Mount a 200 W servo motor on the wall of a robot arm so that its toothed belt can be tightened. The motor has a 60 mm square flange 7 mm thick, a 50 mm pilot 2.5 mm high and four 4.5 mm holes on a 70 mm circle; its body hangs through a window in the wall. The wall offers two M4 threads, 100 mm apart on the belt's centre line, with the motor axis midway. The belt's near edge runs 10.7 mm above the wall. The motor must shift 1.5 mm either way along the belt, whose working pull peaks at 93 N. 400 a year.

This is a flat part with threads, so I laser cut it from 8 mm mild steel, drill and tap it in a jig and zinc plate it. Eight millimetres gives the motor's M4 screws two diameters of thread and still leaves 2.7 mm under the belt.

The plate is 121 mm long and 64 mm wide, and narrows to a rounded tongue at each end, where the wall's threads are. The slots there point along the belt and have 3 mm between end centres, which gives the 1.5 mm each way. They are 6 mm wide, three quarters of the plate's thickness, so that the laser cuts them cleanly; heavy 12 mm washers bridge them.

A 50.3 mm hole takes the motor's pilot. It need not be a close fit, because belt tension sets the motor's place. Four M4 threads on the 70 mm circle go right through.

CAD program (build123d, mm):

```python
"""J3 motor plate."""

from collections import namedtuple
from math import acos, cos, degrees, pi, sin
from types import SimpleNamespace
from build123d import *

UP = Vector(0, 0, 1)
RIGHT = Vector(0, 1, 0)
REAR = Vector(1, 0, 0)
CENTRE = Vector(0, 0, 0)
PITCH = {2.5: 0.45, 3: 0.5, 4: 0.7, 5: 0.8, 6: 1, 8: 1, 10: 1, 12: 1, 14: 1.5, 16: 1, 25: 1}
CLEARANCE = {2.5: 2.9, 3: 3.4, 4: 4.5, 5: 5.5, 6: 6.6}


def plane_at(at, way, across=None):
    return Plane(at, across or (RIGHT if abs(way.X) > 0.5 else REAR).project_to_plane(Plane(CENTRE, z_dir=way)), way)


def ring(at, way, circle, count, across=None):
    """Points on a bolt circle, half a step off the axes."""
    plane = plane_at(at, way, across)
    return [plane.from_local_coords((circle / 2 * cos(turn), circle / 2 * sin(turn))) for turn in (pi * (2 * k + 1) / count for k in range(count))]


def wrapped(circles, inset=0):
    """The outline pulled anticlockwise round the circles, inset all round."""
    rings, runs, edges = [(Vector(u, v), r - inset) for u, v, r in circles], [], []
    for (a, ra), (b, rb) in zip(rings, rings[1:] + rings[:1]):
        out = (b - a).normalized().rotate(Axis.Z, -degrees(acos((ra - rb) / (b - a).length)))
        runs.append((a + out * ra, b + out * rb))
    for (start, end), (after, _) in zip(runs, runs[1:] + runs[:1]):
        edges += [Edge.make_line(start, end), Edge.make_tangent_arc(end, end - start, after)]
    return Wire(edges)


def rod(at, way, d, length, end_d=None):
    """A cylinder or cone from a point along a way."""
    return Solid.make_cone(d / 2, end_d / 2, length, plane_at(at, way)) if end_d is not None else Solid.make_cylinder(d / 2, length, plane_at(at, way))


Motor = namedtuple("Motor", "square flange pilot pcd hole shaft reach shoulder tap stator brake length")
MOTOR_200 = Motor(60, 7, 50, 70, 4.5, 14, 21.5, 8, 4, 38, 64, 86)
J3_PLATE, J3_PLATE_SPAN, SLOT_TRAVEL = 8, 100, 3
FEATURES = []  # as they are cut, for the shop's programs


def feature(kind, solids, mode=Mode.SUBTRACT, **sizes):
    FEATURES.append(SimpleNamespace(kind=kind, **sizes))
    add(solids, mode=mode)


def tapped(points, up, d, depth, through=False):
    core = [] if through else [rod(at, -up, d - PITCH[d], depth + 2 * PITCH[d]) for at in points]
    feature("tap", [rod(at + up, -up, d, depth + 1 + through) for at in points] + core, points=points, up=up, d=d, depth=depth, through=through)


def blank(sketch, thickness):
    """A flat piece, from its sketch."""
    feature("blank", Solid.extrude(sketch.face(), UP * thickness), Mode.ADD, face=sketch.face(), thickness=thickness)


def motor_plate(motor, thickness, outline, slots):
    """It slides along x on its slots to tighten the belt."""
    with BuildPart() as plate:
        with BuildSketch(mode=Mode.PRIVATE) as flat:
            add(Face(wrapped(outline)))
            Circle(motor.pilot / 2 + 0.15, mode=Mode.SUBTRACT)
            with Locations(slots):
                SlotCenterToCenter(SLOT_TRAVEL, max(CLEARANCE[4], 0.75 * thickness), mode=Mode.SUBTRACT)
        blank(flat.sketch, thickness)
        tapped(ring(UP * thickness, UP, motor.pcd, 4), UP, int(motor.hole), thickness, True)
    return plate.part


end = J3_PLATE_SPAN / 2

result = motor_plate(MOTOR_200, J3_PLATE, [(-end, 0, 10.5), (-25, -25, 7), (25, -25, 7), (end, 0, 10.5), (25, 25, 7), (-25, 25, 7)], [(-end, 0), (end, 0)])
```
